- Takes the torque of a 0.37 kW motor from its rotor to the driven machine, and turns the cooling fan.
- Datum: the shoulder of the drive end; plus is toward the fan.
- Coupling, -30 to 0: 14 j6, key 5 x 5 x 25, 16 over the key, M5 end hole 12.5 deep.
- Lip seals for a 15 mm shaft at 6 to 13 and 161.7 to 168.7.
- Bearings, bore 15, at 17 to 28 and 148 to 159. The first locates the shaft both ways.
- Rotor core, bore 20, at 64 to 128, shrunk on from the fan end.
- Fan hub at 174 to 194: bore 14 with a flat 5.5 off the axis, kept on by a circlip.
- Loads: 6.8 N m peak; 400 N radial at -15; 250 N axial either way; up to 1,500 rpm.

Everything slides on from one end or the other, so the diameters step up toward the middle: 14, 14.95, 15.01, 19, then the rotor's seat at 20.05 against a 23 mm collar. The seal tracks are 14.95, which lets the bearings pass freely before they reach their tight seats. Short cones lead the seal lips on.

C45 bar is turned from both ends, the keyway and the fan's flat are milled, and the seats are ground. The front bearing sits between a shoulder and a circlip.

That circlip's groove, 14.3 mm across, is the critical section: 400 N x 32 mm / 287 mm³ = 45 N/mm² of bending, low for C45 even with the groove's notch effect. The rotor's seat is 0.05 tight. Over 20 x 64 mm, 6.8 N m needs only 1.7 N/mm² of pressure at a friction of 0.1, so it has no key. The whole shaft is 228 mm long.

CAD program (FreeCAD, mm):

```python
"""Shaft."""

import FreeCAD as App
import Part
from FreeCAD import Vector

END_D, END_L = 14, 30
KEY_B, KEY_L, KEYWAY_DEEP = 5, 25, 3
KEY_TIGHT = 0.02  # keyway P9
END_TAP, END_TAP_DEEP, END_HOLE_DEEP = 5, 12.5, 16
JOURNAL_D = 15
BEARING_W = 11
TRACK_D, TRACK_LEAD = 14.95, 1.5  # the lips run on tracks that the bearings pass freely, behind an 18 degree lead-in
FRONT_BEARING, REAR_BEARING = 17, 148
JOURNAL_GROOVE_D = 14.3
FAN_GROOVE_D = 13.4
SHAFT_GROOVE_W = 1.1
CORE_AT = 64
STACK = 64
SEAT_D, ROTOR_TIGHT, COLLAR_D, SHOULDER_D = 20, 0.05, 23, 19
JOURNAL_TIGHT = 0.01  # k5
SEAT_END = CORE_AT + STACK + 2
FAN_AT = 174
FAN_HUB_L = 20
FAN_SEAT_D = 14
FAN_FLAT = 5.5
SHAFT_TAIL = FAN_AT + FAN_HUB_L + 4


def turned(*points):
    """A body of revolution about z from (r, z) corners."""
    corners = [Vector(r, 0, z) for r, z in points]
    section = Part.Face(Part.makePolygon(corners + corners[:1]))
    return section.revolve(Vector(0, 0, 0), Vector(0, 0, 1), 360)


def shaft_outline():
    """(r, z) from the drive end to the fan end, without the circlip grooves."""
    end, journal, neck = END_D / 2, (JOURNAL_D + JOURNAL_TIGHT) / 2, SHOULDER_D / 2
    seat, collar, fan = (SEAT_D + ROTOR_TIGHT) / 2, COLLAR_D / 2, FAN_SEAT_D / 2
    front, back, rear, track = FRONT_BEARING + BEARING_W, SEAT_END, REAR_BEARING + BEARING_W, TRACK_D / 2
    return [(end - 0.5, -END_L), (end, 0.5 - END_L), (end, 0), (track, TRACK_LEAD), (track, FRONT_BEARING - 0.5), (journal, FRONT_BEARING), (journal, front),
            (neck, front), (neck, CORE_AT - 8), (collar, CORE_AT - 6), (collar, CORE_AT), (seat, CORE_AT), (seat, back), (neck, back + 2), (neck, REAR_BEARING),
            (journal, REAR_BEARING), (journal, rear), (track, rear + 0.5), (track, FAN_AT - TRACK_LEAD), (fan, FAN_AT), (fan, SHAFT_TAIL - 0.5), (fan - 0.5, SHAFT_TAIL)]


shaft = turned((0, -END_L), *shaft_outline(), (0, SHAFT_TAIL))

for z, d in ((FRONT_BEARING - SHAFT_GROOVE_W, JOURNAL_GROOVE_D), (FAN_AT + FAN_HUB_L, FAN_GROOVE_D)):  # circlip grooves
    ring = Part.makeCylinder(JOURNAL_D, SHAFT_GROOVE_W, Vector(0, 0, z))
    ring = ring.cut(Part.makeCylinder(d / 2, SHAFT_GROOVE_W, Vector(0, 0, z)))
    shaft = shaft.cut(ring)

# keyway
half = (KEY_B - KEY_TIGHT) / 2
floor = END_D / 2 - KEYWAY_DEEP
low, high = -END_L / 2 - (KEY_L - KEY_B) / 2, -END_L / 2 + (KEY_L - KEY_B) / 2
slot = Part.Wire([
    Part.LineSegment(Vector(half, floor, low), Vector(half, floor, high)).toShape(),
    Part.Arc(Vector(half, floor, high), Vector(0, floor, high + half), Vector(-half, floor, high)).toShape(),
    Part.LineSegment(Vector(-half, floor, high), Vector(-half, floor, low)).toShape(),
    Part.Arc(Vector(-half, floor, low), Vector(0, floor, low - half), Vector(half, floor, low)).toShape(),
])
shaft = shaft.cut(Part.Face(slot).extrude(Vector(0, KEYWAY_DEEP + 1, 0)))

# flat that drives the fan
shaft = shaft.cut(Part.makeBox(FAN_SEAT_D, FAN_SEAT_D, SHAFT_TAIL, Vector(-FAN_SEAT_D / 2, FAN_FLAT, FAN_AT)))

shaft = shaft.cut(Part.makeCylinder(END_TAP / 2, END_TAP_DEEP, Vector(0, 0, -END_L)))
shaft = shaft.cut(Part.makeCylinder(2.1, END_HOLE_DEEP, Vector(0, 0, -END_L)))

result = shaft.removeSplitter()
Part.show(result)
```
